The pilot of a small quadcopter sees through a camera in its nose, between two plates 35 mm apart. Design what holds that camera.

Datum: the lower plate's top, midway between two upright posts.
- Posts: 5 mm across, 50 mm apart; the holder must go on from above before the upper plate closes, and must not rattle.
- Camera: 20 mm wide and high, 15 mm deep, 8 g, with an M2 hole in the middle of each side. Its pivot is 6.5 mm ahead of the posts' line and 17.5 mm up.
- Its lens reaches 13.3 mm ahead of the pivot and needs protection in a nose-first knock.
- Tilt by hand from level to at least 25 degrees up, staying where it is set, with a stop at each end.
- The side screws must be reachable with a key; the lead leaves at the back.
- 40 a year, for outdoor use.

Sliding over the posts needs no screws of its own, so the holder is a wall 8 mm thick with two 5.5 mm bores, 34.7 mm high under the 35 mm gap. A recess in its top takes a foam strip that presses on the upper plate and stops the rattle.

Two round cheeks, 3.5 mm thick, flank the camera. They leave 0.8 mm a side for rubber washers, which give the friction. The cheeks reach 18 mm ahead of the pivot, 4.7 mm past the lens at level, so they meet a flat obstacle first. An upright branch or pole under 30 mm thick can still reach the lens between them, so against those the protection falls short. Longer cheeks wouldn't cure it: the gap is 21.6 mm, and anything thinner passes at any length. The lens must also get a clear polycarbonate cap, pushed over its barrel, to take that blow before the glass does. If it reaches no more than 1.5 mm past the glass, it stays behind the cheeks' front.

The roof of the window behind the camera stops it at level. At full tilt the roof's front edge meets the camera's top at 29 degrees, past the 25 needed and just before two nubs set at 30. Round-ended notches let a key reach the M2 screws and leave 2 mm of cheek under them. Stops, notches and curved blends in one small piece suit powder printing in PA12.

The part in build123d (millimetres):

```python
"""Nose holder."""

from build123d import *

BASE = (Align.CENTER, Align.CENTER, Align.MIN)
TOP = (Align.CENTER, Align.CENTER, Align.MAX)
SIDES = (1, -1)
M2_CLEAR = 2.4
PRINT_PLAY = 0.5  # on a width or diameter of a printed piece
FOAM_T, FOAM_SET = 3, 2  # foam tape, free and fitted
FOOT_H = 4
LOWER_T = 4
POST_H = 35
FLOOR_Z = FOOT_H + LOWER_T
POST_D = 5
END_POST = (25, 129.5)
HOLDER_T, HOLDER_H, HOLDER_BORE = 8, POST_H - 0.3, POST_D + PRINT_PLAY
PILOT_Y = -136
PILOT_Z = 25.5
PILOT_TILT_MAX = 30
PILOT_W = 20
PILOT_L = 15
CHEEK_T, CHEEK_R, CHEEK_Y, CHEEK_FLOOR, CHEEK_BLEND = 3.5, 16, -138, 2, 4
FRICTION_SET = 0.8
CHEEK_X = PILOT_W / 2 + FRICTION_SET
HOLDER_PAD = (30, 5)  # foam that keeps the holder from rattling
HOLDER_PAD_Z = POST_H - FOAM_SET
NOTCH_H, NOTCH_BACK = 9, 2.4


def holder_wall():
    """The wall that slides over two posts; the origin lies between their feet."""
    with BuildPart() as wall:
        with BuildSketch():
            SlotCenterToCenter(2 * END_POST[0], HOLDER_T)
            with Locations(*[(a * END_POST[0], 0) for a in SIDES]):
                Circle(HOLDER_BORE / 2, mode=Mode.SUBTRACT)
        extrude(amount=HOLDER_H)
        with Locations((0, 0, HOLDER_PAD_Z)):
            Box(*(v + PRINT_PLAY for v in HOLDER_PAD), FOAM_T, align=BASE, mode=Mode.SUBTRACT)
    return wall.part


y, z, half = PILOT_Y + END_POST[1], PILOT_Z - FLOOR_Z, PILOT_W / 2
wall, outside, front = holder_wall(), CHEEK_X + CHEEK_T, -HOLDER_T / 2
with BuildPart() as holder:
    add(wall)
    with BuildSketch(Plane.YZ):  # cheeks
        with Locations((CHEEK_Y + END_POST[1], z)):
            Circle(CHEEK_R)
            Rectangle(CHEEK_R, 2 * CHEEK_R, align=(Align.MIN, Align.CENTER))
        with Locations((front, z)):
            Rectangle(2 * CHEEK_R, HOLDER_H, align=(Align.MIN, Align.CENTER), mode=Mode.SUBTRACT)
    extrude(amount=outside, both=True)
    with BuildSketch(Plane.XY.offset(z)):  # they blend into the wall
        with Locations((0, front)):
            Rectangle(2 * (outside + CHEEK_BLEND), CHEEK_BLEND, align=(Align.CENTER, Align.MAX))
        with Locations(*[(a * (outside + CHEEK_BLEND), front - CHEEK_BLEND) for a in SIDES]):
            Circle(CHEEK_BLEND, mode=Mode.SUBTRACT)
    extrude(amount=CHEEK_R, both=True)
    with Locations((0, 0, z + half + 0.05)):  # the window's roof stops the camera when it is level
        Box(2 * CHEEK_X, 2 * HOLDER_T, PILOT_W + 3, align=TOP, mode=Mode.SUBTRACT)
    with Locations((0, front, 0)):
        Box(2 * CHEEK_X, 2 * CHEEK_R, HOLDER_H, align=(Align.CENTER, Align.MAX, Align.MIN), mode=Mode.SUBTRACT)
    with Locations(Pos(0, y, z) * Rot(-PILOT_TILT_MAX, 0, 0)):  # two nubs at full tilt, just behind the stop by the roof's front edge
        with Locations(*[(a * half, PILOT_L / 2 + 0.05, 3) for a in SIDES]):
            Box(5, 3, 5, align=(Align.CENTER, Align.MIN, Align.MIN))
    for a in SIDES:  # a round-ended notch lets a key reach the camera's screw
        with BuildSketch(Plane.YZ.offset(a * (CHEEK_X + CHEEK_FLOOR))):
            with Locations((y, z)):
                Circle(NOTCH_H / 2)
                Rectangle(NOTCH_BACK - y, NOTCH_H, align=(Align.MIN, Align.CENTER))
        extrude(amount=a * END_POST[0], mode=Mode.SUBTRACT)
    with Locations((0, y, z)):
        Cylinder(M2_CLEAR / 2, 2 * outside, rotation=(0, 90, 0), mode=Mode.SUBTRACT)

result = holder.part
```
